Welding current leaves a turning shaft through a carbon brush on the shaft's end, and this part holds the brush. Datum: the end of the shaft, with distances measured rearward. The shaft's axis is 107 mm above a steel plate.

- Brush: 40 mm diameter, 34 mm long, sliding forward as it wears.
- Behind it is a spring of 29 mm diameter, 20 mm long when fitted, pressing with about 56 N.
- A 12 mm lead leaves the brush rearward on the axis.
- The plate has two M8 threads, 50 mm to each side and 35.5 mm behind the datum.
- The current is 180 A, and none may reach the plate.
- A cover leaves 252 mm of width and 204 mm of height.
- 80 a year.

The holder touches both the live brush and the earthed plate, so I make the whole part of insulating material. A metal holder would need a liner, a pad and bushed screws. Phenolic laminate stands the brush's warmth and machines well, and 80 a year are milled from plate.

The block is 55 mm deep and starts 8 mm behind the shaft's end, so 26 of the brush's 34 mm are guided when it is new. The 40 mm bore is 46 mm deep, which takes brush and spring. The 9 mm left at the back carries the spring's 56 N, and an 18 mm hole there passes the lead.

The wall round the bore is 10 mm. The foot is 124 mm wide and 16 mm thick, with a 9 mm radius where it meets the upright.

CAD program (FreeCAD, mm):

```python
"""Brush holder. y runs rearward from its front face, which lies 8 mm behind the shaft's end; z = 0 is the steel plate."""

import FreeCAD as App
import Part
from FreeCAD import Vector

Y = Vector(0, 1, 0)
LEAD_IN = 0.5
CLEAR = {3: 3.4, 4: 4.5, 5: 5.5, 6: 6.6, 8: 9, 10: 11, 12: 13.5, 16: 18}
COLUMN_TOP = 848
AXIS_Z = 955
AXIS_UP = AXIS_Z - COLUMN_TOP
TAIL_END = 1372
BRUSH, BRUSH_SPRING, HOLDER_Y, HOLDER_W, HOLDER_T, HOLDER_PITCH = (40, 34), (29, 2.5, 20, 28), 1380, 124, 55, 100  # welding return


def seat(body, at, into, steps):
    """A stepped bore into a face: (diameter, depth, lead-in) from the mouth down."""
    level = 0
    for d, depth, lead in steps:
        mouth = at + into * level
        body = body.cut(Part.makeCylinder(d / 2, depth - level, mouth, into))
        if lead:
            body = body.cut(Part.makeCone(d / 2 + lead, d / 2, lead, mouth, into))
        level = depth
    return body


HOLDER_FOOT = 16
HOLDER_SEAT = [(BRUSH[0], TAIL_END + BRUSH[1] + BRUSH_SPRING[2] - HOLDER_Y, LEAD_IN), (18, HOLDER_T, 0)]


def holder_outline():
    half = BRUSH[0] / 2 + 10
    right = [(HOLDER_W / 2, 0), (HOLDER_W / 2, HOLDER_FOOT), (half, HOLDER_FOOT), (half, AXIS_UP + half)]
    corners = right + [(-x, z) for x, z in right[::-1]]
    return Part.Face(Part.makePolygon([Vector(x, 0, z) for x, z in corners + corners[:1]]))


def make_brush_holder():
    holder = holder_outline().extrude(Y * HOLDER_T)
    inner = [Vector(side * (BRUSH[0] / 2 + 10), HOLDER_T / 2, HOLDER_FOOT) for side in (-1, 1)]
    holder = holder.makeFillet(9, [e for e in holder.Edges if any(e.CenterOfMass.distanceToPoint(p) < 0.01 for p in inner)])
    holder = seat(holder, Vector(0, 0, AXIS_UP), Y, HOLDER_SEAT)
    for x in (-HOLDER_PITCH / 2, HOLDER_PITCH / 2):
        holder = holder.cut(Part.makeCylinder(CLEAR[8] / 2, HOLDER_FOOT, Vector(x, HOLDER_T / 2, 0)))
    return holder.removeSplitter()


result = make_brush_holder()
Part.show(result)
```
